This cover closes the gear end of a micro servo and hangs it from an aircraft's bearers: top faces at Z15.1, opening 22.3 x 11.5, 1.5 mm screws 25.8 apart (X from the cable end, Z from the underside, mm). It sits on a 21.8 x 11 case at Z13.6, round a 20.5 x 9.7 spigot 0.8 high, held by a 1.2 screw with a 2 mm head at X20.15, over a 2.4 post that ends at Z16.2, and by a barb, 2 wide and 0.45 deep, on the cable end, catching at Z8.65. The barb stands in a recess of the case, 4.3 wide and 0.6 deep, which runs from Z13.6 down to Z5.6. Wheels up to 9.5 across turn inside at X5.5, up to Z21.8, and at X11.5, up to Z18 with a hub to Z22.3. It guides a 4.1 journal at X5.5 under 53 N and a 1 mm pin at X11.5 that ends at Z23.7, and stops a 30° lug, which reaches Z22.85 and points to the cable end at neutral, at ±95° against 0.167 N m. A horn turns above Z24.5; 100,000 yearly.

Bearing and lugs sit in the same piece, so the journal's 53 N reaches the bearers without crossing a joint. It is moulded in nylon, tough enough for a snap tongue. Walls of 0.6 mm leave 9.8 mm for the 9.5 mm wheels, and a turret and a boss rise only over the upper wheel and the hub. Past the gears the roof slopes down to a ledge for the screw.

The bore is 4.2 mm, with 0.1 mm of play. Round it the crown is hollowed, so that the stop lug and two 22° ribs overlap by up to 0.9 mm in height without a taller turret. The pin's end sits in a blind capped socket.

The lugs are 1.1 mm thick with 1.7 mm holes. The tongue, 7 mm long and 4.2 mm wide, bends over the barb with under 2% strain. The mould parts at the underside of the lugs; one slide forms the tongue's window.

The model, in build123d:

```python
"""Gear cover."""

from math import atan2, cos, degrees, radians, sin, tan
from build123d import *

LENGTH, WIDTH, HEIGHT = 21.8, 11, 19.8
CORNER, EDGE, BLEND = 0.8, 0.3, 0.2
INNER_R = 0.25
WALL = 0.6
DRAFT = 0.5
SLIP = 0.05  # a side, where one case piece enters another
LEAD_IN = 0.2
UPPER_SEAM = 13.6
OUTPUT_X, PIN_X = 5.5, 11.5
TRAVEL = 95  # each way to the stops
SLOPE_X, STEP_X, STEP_Z, LEDGE_Z = 15.9, 19.2, 17.6, 16.8
SLOPE = degrees(atan2(HEIGHT - STEP_Z, STEP_X - SLOPE_X))
TURRET_D, TURRET_Z, RIM_D, CROWN_D, CROWN_Z = 10.8, 23, 9, 6, 23.8
BOSS_D, CAP_D, CAP_Z = 6, 2.3, 24.5
CEILING_Z = TURRET_Z - WALL
LUG_Z, LUG_T, LUG_W, LUG_L, LUG_R = 15.1, 1.1, 7.8, 4, 3.3
MOUNT_PITCH, MOUNT_D = 25.8, 1.7
SCREW_X, SCREW_HOLE_D, SCREW_SEAT_D = 20.15, 1.3, 2.4
DIMPLE_D, DIMPLE_DEPTH, PIP_H = 1, 0.2, 0.15
LEDGE_DIMPLE, LUG_DIMPLE = (20.9, 4.5), (-1.8, 2.8)
RIB_ANGLE, RIB_R, RIB_Z = 22, 2.7, 21.95  # the two stop ribs in the turret
VAULT_R, VAULT_Z = (3.3, 4.35), 22.95  # the crown is hollowed round the bearing, and the stop runs in there
POST_D = 2.4
TONGUE_W = 4.2
TONGUE_Z = 6.6
WINDOW_W = 2.2
WINDOW_Z = 8.6
WINDOW_H = 1.4
JOURNAL_PLAY = 0.1
SOCKET_PLAY = 0.02
JOURNAL_D = 4.1
STOP_ANGLE = 30
PIN_D = 1


def polar(r, angle):
    return r * cos(radians(angle)), r * sin(radians(angle))


def level(z, x=0):
    return Plane.XY.shift_origin((x, 0, 0)).offset(z)


def underside(z):
    return Plane((0, 0, z), x_dir=(1, 0, 0), z_dir=(0, 0, -1))


def case_outline(inset=0, start=0, corner=CORNER):
    """The plan of the case from x = start to the sloped end, drawn in by inset."""
    with BuildSketch() as outline:
        with Locations(((start + LENGTH) / 2, 0)):
            RectangleRounded(LENGTH - start - 2 * inset, WIDTH - 2 * inset, max(corner - inset, EDGE))
    return outline.sketch


def sector(inner, outer, middle, angle):
    ends = middle - angle / 2, middle, middle + angle / 2
    with BuildSketch() as shape:
        with BuildLine():
            ThreePointArc(*(polar(inner, a) for a in ends))
            ThreePointArc(*(polar(outer, a) for a in ends))
            for a in ends[::2]:
                Line(polar(inner, a), polar(outer, a))
        make_face()
    return shape.sketch


def rims(part, z, d):
    """The circular edges of diameter d at height z."""
    return [e for e in part.edges().filter_by(GeomType.CIRCLE) if abs(e.center().Z - z) < 1e-4 and abs(2 * e.radius - d) < 1e-3]


UP = (Align.CENTER, Align.CENTER, Align.MIN)
DOWN = (Align.CENTER, Align.CENTER, Align.MAX)


def roof_edges(part, z):
    """The edges along which the side and end walls meet the roof, slope and ledge, which lie at z or above."""
    upper = [e for e in part.edges() if e.bounding_box().min.Z > z - 0.01]
    return [e for e in upper if abs(e.center().Y) > WIDTH / 2 - 2 * CORNER or abs(e.center().X - LENGTH / 2) > LENGTH / 2 - CORNER]


def gear_room():
    """The hollow of the gear cover."""
    inner_drop = WALL * tan(radians(SLOPE / 2))
    with BuildPart() as room:
        with BuildSketch(level(UPPER_SEAM)):
            add(case_outline(WALL))
        extrude(amount=HEIGHT - WALL - UPPER_SEAM, taper=DRAFT)
        with BuildSketch(Plane.XZ):
            Polygon((SLOPE_X - inner_drop, HEIGHT - WALL), (STEP_X - WALL, STEP_Z - inner_drop), (STEP_X - WALL, LEDGE_Z - WALL),
                    (LENGTH, LEDGE_Z - WALL), (LENGTH, HEIGHT), (SLOPE_X - inner_drop, HEIGHT), align=None)
        extrude(amount=WIDTH, both=True, mode=Mode.SUBTRACT)
        fillet(roof_edges(room, LEDGE_Z - WALL), INNER_R)
        for x, d in ((OUTPUT_X, TURRET_D), (PIN_X, BOSS_D)):
            with BuildPart() as dome:
                with BuildSketch(level(HEIGHT - 2 * WALL, x)):
                    Circle(d / 2 - WALL)
                extrude(amount=CEILING_Z - HEIGHT + 2 * WALL, taper=DRAFT)
                fillet(dome.edges().group_by(Axis.Z)[-1], INNER_R)
        with BuildSketch(Plane.XZ.shift_origin((OUTPUT_X, 0, 0))):
            Polygon((RIB_R, CEILING_Z), (VAULT_R[1], CEILING_Z), (VAULT_R[0], VAULT_Z), (RIB_R, VAULT_Z), align=None)
        revolve(axis=Axis((OUTPUT_X, 0, 0), (0, 0, 1)))
        with Locations((SCREW_X, 0, UPPER_SEAM)):
            Cylinder(POST_D / 2 + SLIP, LEDGE_Z - WALL - UPPER_SEAM, align=UP)
    return room.part


def turret_blends():
    """The coves in which turret and boss meet the roof; they run out at its rounded edges."""
    with BuildPart() as blends:
        for x, d in ((OUTPUT_X, TURRET_D), (PIN_X, BOSS_D)):
            r = d / 2 - (WALL + BLEND) * tan(radians(DRAFT)) - SLIP / 10
            with BuildSketch(Plane.XZ.shift_origin((x, 0, HEIGHT))):
                with Locations((r + BLEND, BLEND)):
                    Rectangle(2 * BLEND, 2 * BLEND, align=Align.MAX)
                    Circle(BLEND, mode=Mode.SUBTRACT)
            revolve(axis=Axis((x, 0, 0), (0, 0, 1)))
        with BuildSketch(level(HEIGHT - WALL)):
            add(case_outline(EDGE + SLIP))
        extrude(amount=2 * WALL, mode=Mode.INTERSECT)
    return blends.part


with BuildPart() as turret:
    with BuildSketch(level(HEIGHT - WALL, OUTPUT_X)):
        Circle(TURRET_D / 2)
    extrude(amount=TURRET_Z - HEIGHT + WALL, taper=DRAFT)
    with BuildSketch(level(HEIGHT - WALL, PIN_X)):
        Circle(BOSS_D / 2)
    extrude(amount=TURRET_Z - HEIGHT + WALL, taper=DRAFT)
    fillet(turret.edges().group_by(Axis.Z)[-1], EDGE)
    with Locations((OUTPUT_X, 0, TURRET_Z)):
        Cone(RIM_D / 2, CROWN_D / 2, CROWN_Z - TURRET_Z, align=UP)
    with Locations((PIN_X, 0, TURRET_Z)):
        Cylinder(CAP_D / 2, CAP_Z - TURRET_Z, align=UP)
    fillet(rims(turret, CAP_Z, CAP_D), LEAD_IN)
with BuildPart() as lugs:
    with BuildSketch(level(LUG_Z, LENGTH / 2)):
        RectangleRounded(LENGTH + 2 * LUG_L, LUG_W, LUG_R)
    extrude(amount=LUG_T)
    fillet(lugs.edges().group_by(Axis.Z)[-1], LEAD_IN)
with BuildPart() as cover:
    with BuildSketch(level(LUG_Z)):
        add(case_outline())
    extrude(amount=HEIGHT - LUG_Z, taper=DRAFT)
    with BuildSketch(Plane.XZ):
        Polygon((SLOPE_X, HEIGHT), (STEP_X, STEP_Z), (STEP_X, LEDGE_Z), (LENGTH, LEDGE_Z), (LENGTH, HEIGHT), align=None)
    extrude(amount=WIDTH, both=True, mode=Mode.SUBTRACT)
    fillet(roof_edges(cover, LEDGE_Z), EDGE)
    with BuildSketch(level(UPPER_SEAM)):
        add(case_outline())
    extrude(amount=LUG_Z - UPPER_SEAM)
    add([turret.part, lugs.part, turret_blends()])
    for end, way in ((0, 1), (LENGTH, -1)):
        with BuildSketch(Plane.XZ), Locations((end + way * (SLIP / 2 - BLEND), LUG_Z + LUG_T + BLEND)):
            Rectangle(2 * BLEND, 2 * BLEND, align=(Align.MIN if way > 0 else Align.MAX, Align.MAX))
            Circle(BLEND, mode=Mode.SUBTRACT)
        extrude(amount=LUG_W / 2 - LEAD_IN - SLIP, both=True)
    add(gear_room(), mode=Mode.SUBTRACT)
    stop = 180 - TRAVEL - STOP_ANGLE / 2 - RIB_ANGLE / 2
    with BuildSketch(level(RIB_Z, OUTPUT_X)):
        add([sector(RIB_R, (TURRET_D - WALL) / 2, side * stop, RIB_ANGLE) for side in (-1, 1)])
    extrude(amount=CEILING_Z - RIB_Z)
    with BuildSketch(level(CEILING_Z, OUTPUT_X)):
        add([sector(RIB_R, VAULT_R[1], side * stop, RIB_ANGLE) for side in (-1, 1)])
    extrude(amount=VAULT_Z - CEILING_Z)
    with Locations((OUTPUT_X, 0, CEILING_Z)):
        Cylinder((JOURNAL_D + JOURNAL_PLAY) / 2, CROWN_Z - CEILING_Z, align=UP, mode=Mode.SUBTRACT)
    with Locations((PIN_X, 0, CEILING_Z)):
        Cylinder((PIN_D + SOCKET_PLAY) / 2, CAP_Z - WALL - CEILING_Z, align=UP, mode=Mode.SUBTRACT)
    chamfer(rims(cover, CEILING_Z, JOURNAL_D + JOURNAL_PLAY) + rims(cover, CEILING_Z, PIN_D + SOCKET_PLAY), LEAD_IN)
    with Locations(level(LUG_Z, LENGTH / 2)), GridLocations(MOUNT_PITCH, 0, 2, 1):
        Cylinder(MOUNT_D / 2, LUG_T, align=UP, mode=Mode.SUBTRACT)
    with Locations((SCREW_X, 0, LEDGE_Z)):
        Cylinder(SCREW_HOLE_D / 2, WALL, align=DOWN, mode=Mode.SUBTRACT)
        Cylinder(SCREW_SEAT_D / 2, HEIGHT - LEDGE_Z, align=UP, mode=Mode.SUBTRACT)
    with Locations(*((LEDGE_DIMPLE[0], side * LEDGE_DIMPLE[1], LEDGE_Z) for side in (-1, 1)), (*LUG_DIMPLE, LUG_Z + LUG_T)):
        Cylinder(DIMPLE_D / 2, DIMPLE_DEPTH, align=DOWN, mode=Mode.SUBTRACT)
        with Locations((0, 0, -DIMPLE_DEPTH)):
            Cone(DIMPLE_D / 3, DIMPLE_D / 6, PIP_H, align=UP)
    with BuildSketch(underside(UPPER_SEAM)):
        Rectangle(WALL, TONGUE_W, align=(Align.MIN, Align.CENTER))
    extrude(amount=UPPER_SEAM - TONGUE_Z, taper=DRAFT)
    chamfer(cover.edges().group_by(Axis.Z)[0].sort_by(Axis.X)[-1], LEAD_IN)
    with Locations((0, 0, WINDOW_Z)):
        Box(3 * WALL, WINDOW_W, WINDOW_H, align=UP, mode=Mode.SUBTRACT)

result = cover.part
```
